Hang the bearings of a vertical turbine shaft in a 19 mm cover plate with a 115 mm bore and six M8 threads on 200 mm; there is 268 mm of free width above the plate and a 110.5 mm opening below. Measured down from the plate's top, a pair of 80 mm bearings sits on a shoulder at 35 mm, a floating 68 mm bearing lies at 55 to 70 mm, and two 68 mm lip seals lie at 81 to 95 mm under a circlip; a cap 8 mm above the plate and a seal plate at 109 mm each take four M6 screws on 95 mm. The cap has two 12.7 mm notches, open at its rim, midway between its screws and 90° apart. The shaft pushes down with 3.2 kN, water outside reaches 1.5 bar, and seal leakage at 99 mm and spent grease at 74 mm must each escape to the air above.

The thrust acts downward, so I give the housing a flange that lies on top of the plate. The load then closes the joint, and six countersunk M8 screws hold the housing down against the water, which lifts it with about 1.6 kN at 1.5 bar. The flange is 266 mm across and 8 mm thick.

Cast iron suits this compact, thick-walled body, and sand casting needs only a pattern and a bore core. The bore steps from 80 to 68 mm going down, so both bearing seats are cut from above in one chucking and share one axis.

Below the plate the body is 110 mm across, leaving a 21 mm wall round the smaller bore. Two 7 mm ways rise in that wall, midway between the M6 threads. Angled 5 mm ports join them to the bore at the leakage and grease levels. The grease way ends in an M8 × 1 thread for a relief valve. An O-ring groove round the neck keeps the water below the plate.

The model, in CadQuery:

```python
"""Bearing housing. Its flange lies on the head cover and carries the thrust into it. Both seats are bored from above; the guide bearing floats in the lower one.
Two ways rise in its wall: one lets the face seal's leakage out to the air, where it is seen; the other lets spent grease out from under the guide bearing.
Z = 0 is the housing's lower end, 109 mm below the plate's top. The constants give heights in the machine, where the lower end is at 276 and the plate's top at 385."""

import math
import cadquery as cq

SPIGOT_PLAY = 0.06
COVER_Z = 366
COVER_FLOOR = 385
HOUSING_FLANGE_D = 266
HOUSING_TOP = 393
HOUSING_Z, HOUSING_D, HOUSING_NECK_D, HOUSING_LEAD, HOUSING_CIRCLE, HOUSING_SCREWS = 276, 110, 115, 7, 200, 6
END_CIRCLE, END_SCREWS, END_THREAD = 95, 4, 14
GUIDE_BEARING = (40, 68, 15)
THRUST_BEARING, THRUST_BEARING_Z = (40, 80, 18), 350  # 7208 B, a pair back to back
LEAK_WAY, PURGE_WAY = (45, 286, 12), (135, 311, 30)  # angle round the shaft; height and slant of the port in the housing's bore
WAY_D, WAY_PORT_D = 7, 5
RELIEF_D = 8
RELIEF_THREAD = 8
HOUSING_CLIP_Z, HOUSING_CLIP_D, HOUSING_CLIP_GROOVE = 305.6, 71, 2.65  # DIN 472, the upper stop of the two lip seals
HOUSING_RING, HOUSING_RING_Z, HOUSING_GROOVE = (110, 3), 375, 4  # O-ring: bore, cord; its height; its groove's width
PITCH = {4: 0.7, 5: 0.8, 6: 1, 8: 1.25, 10: 1.5, 12: 1.75, 16: 2, 20: 2.5}
CLEAR = {4: 4.5, 5: 5.5, 6: 6.6, 8: 9, 10: 11, 12: 13.5, 16: 17.5}


def way_mouth(way):
    turn = math.radians(way[0])
    return END_CIRCLE / 2 * math.cos(turn), END_CIRCLE / 2 * math.sin(turn)


def way_holes(way):
    """A way in the bearing housing's wall: the riser from the flange, and the port that is drilled into it through the bore's lower mouth."""
    turn, z, slant = way
    wall = (END_CIRCLE - GUIDE_BEARING[1]) / 2 / math.cos(math.radians(slant))
    riser = drilled(WAY_D, HOUSING_TOP - z + 1).translate((*way_mouth(way), HOUSING_TOP - HOUSING_Z))
    port = (
        drilled(WAY_PORT_D, round(wall + WAY_PORT_D))
        .translate((0, 0, WAY_PORT_D))
        .rotate((0, 0, 0), (0, 1, 0), 270 - slant)
        .translate((GUIDE_BEARING[1] / 2, 0, z - HOUSING_Z))
        .rotate((0, 0, 0), (0, 0, 1), turn)
    )
    return riser, port


def groove(d, floor_d, z, width):
    """The corners of a ring groove about height z, going up."""
    return [(d / 2, z - width / 2), (floor_d / 2, z - width / 2), (floor_d / 2, z + width / 2), (d / 2, z + width / 2)]


def drilled(d, depth):
    """A drilled hole down from Z = 0, with the drill's point."""
    return cq.Workplane("XZ").polyline([(0, 0), (d / 2, 0), (d / 2, -depth), (0, -depth - 0.3 * d)]).close().revolve()


def tapped(d, depth, beyond=3):
    """A blind thread, drilled so many pitches deeper."""
    core, floor = (d - PITCH[d]) / 2, -depth - beyond * PITCH[d]
    return (
        cq.Workplane("XZ")
        .polyline([(0, 0), (d / 2, 0), (d / 2, -depth), (core, -depth), (core, floor), (0, floor - 0.6 * core)])
        .close()
        .revolve()
    )


r, neck, flange, thrust, guide = HOUSING_D / 2, HOUSING_NECK_D - SPIGOT_PLAY, HOUSING_FLANGE_D / 2, THRUST_BEARING[1] / 2, GUIDE_BEARING[1] / 2
top = HOUSING_TOP - HOUSING_Z

housing = (
    cq.Workplane("XZ", origin=(0, 0, -HOUSING_Z))
    .polyline([
        (guide, HOUSING_Z + 1.5), (guide + 1.5, HOUSING_Z),
        (r - 0.5, HOUSING_Z), (r, HOUSING_Z + 0.5),
        (r, COVER_Z - HOUSING_LEAD), (neck / 2, COVER_Z),
        *groove(neck, HOUSING_RING[0], HOUSING_RING_Z, HOUSING_GROOVE),
        (neck / 2, COVER_FLOOR),
        (flange - 0.5, COVER_FLOOR), (flange, COVER_FLOOR + 0.5),
        (flange, HOUSING_TOP - 1), (flange - 1, HOUSING_TOP),
        (thrust + 1, HOUSING_TOP), (thrust, HOUSING_TOP - 1),
        (thrust, THRUST_BEARING_Z),
        (guide + 1, THRUST_BEARING_Z), (guide, THRUST_BEARING_Z - 1),
        *groove(2 * guide, HOUSING_CLIP_D, HOUSING_CLIP_Z, HOUSING_CLIP_GROOVE)[::-1],
    ])
    .close()
    .revolve()
)

housing = (
    housing.faces(">Z").workplane(origin=(0, 0, 0))
    .polarArray(HOUSING_CIRCLE / 2, 0, 360, HOUSING_SCREWS)
    .cskHole(CLEAR[8], 2 * 1.12 * 8, 90)
)

thread = tapped(6, END_THREAD).val()
for end in (cq.Workplane("XY", origin=(0, 0, top)), cq.Workplane("YX")):
    threads = end.polarArray(END_CIRCLE / 2, 0, 360, END_SCREWS).eachpoint(lambda place: thread.moved(place), True)
    housing = housing.cut(threads)

for hole in way_holes(LEAK_WAY) + way_holes(PURGE_WAY):
    housing = housing.cut(hole)

housing = (
    housing.faces(">Z").workplane(origin=(0, 0, 0))
    .pushPoints([way_mouth(PURGE_WAY)])
    .hole(RELIEF_D, RELIEF_THREAD)
)

result = housing
```
